A lidar stands on the aluminium deck of an outdoor robot, and this part lifts its base 45 mm, level with the top of the plastic housing around it. The lidar is 85 mm in diameter, weighs 600 g and sheds 9 W through its base.

On its axis as datum it has four M4 threads at x ±22, y ±22 mm, and two 4 mm locating holes at y ±31 mm, all 9 mm deep. Screws come up from below through 4.5 mm holes in the deck. Lidar and part must always go together in the same position. The housing lifts off over it and leaves a hole of 87 mm. One per robot, 120 a year.

Heat decides the material. A ring of 6061-T6, 80 mm outside and 50 mm inside, passes 9 W over its 45 mm height with a drop of under 1 K. The same ring in plastic would need hundreds of degrees.

It is turned from tube, half from each end. At 80 mm it stays inside the lidar's own outline, so the housing clears it.

Four 5 mm holes run right through, so long M4 screws clamp lidar, ring and deck together and the ring needs no threads. The bore leaves 3.6 mm of wall beside them.

Two 4 mm holes in the top, reamed 9.5 mm deep, take a round dowel and a relieved pin. The first fixes the position and the second only the direction, so small errors in the lidar's hole spacing do not jam it. Pins and screws would also take the lidar turned half round. Its plug shows the right way: it sticks out to x -55 mm, just above the base, and the housing's hole has a notch for it only on that side, so over a lidar turned round the housing does not go on. On the deck only the screws place the ring. Their 0.25 mm of play can turn it by half a degree either way, so the aim is checked after a swap.

The part in CadQuery (millimetres):

```python
"""Lidar pedestal."""

import cadquery as cq

PEDESTAL_D = 80
PEDESTAL_BORE = 50
DOWEL_SUNK = 7
PLINTH_H = 45
LIDAR_SCREWS = [(i * 22, j * 22) for i in (-1, 1) for j in (-1, 1)]
LIDAR_DOWELS = [(0, -31), (0, 31)]


def turned(points):
    """A round piece from its half section (radius, z)."""
    return cq.Workplane("XZ").polyline(points).close().revolve(360, (0, 0, 0), (0, 1, 0))


def drilled(d, depth, core, drill_depth):
    """A blind hole, tapped or reamed to d, downward from z = 0."""
    return turned([(0, 0), (d / 2, 0), (d / 2, -depth), (core / 2, -depth), (core / 2, -drill_depth), (0, -drill_depth - 0.18 * core)])


def ring(bore, outside, width, edge=0.5):
    return (
        cq.Workplane("XY")
        .circle(outside / 2)
        .circle(bore / 2)
        .extrude(width)
        .edges("%CIRCLE")
        .chamfer(edge)
    )


pedestal = (
    ring(PEDESTAL_BORE, PEDESTAL_D, PLINTH_H)
    .faces(">Z")
    .workplane(origin=(0, 0, 0))
    .pushPoints(LIDAR_SCREWS)
    .hole(5)
)
for x, y in LIDAR_DOWELS:
    pedestal = pedestal.cut(drilled(4, DOWEL_SUNK + 2.5, 3.8, DOWEL_SUNK + 3).translate((x, y, PLINTH_H)))

result = pedestal
```
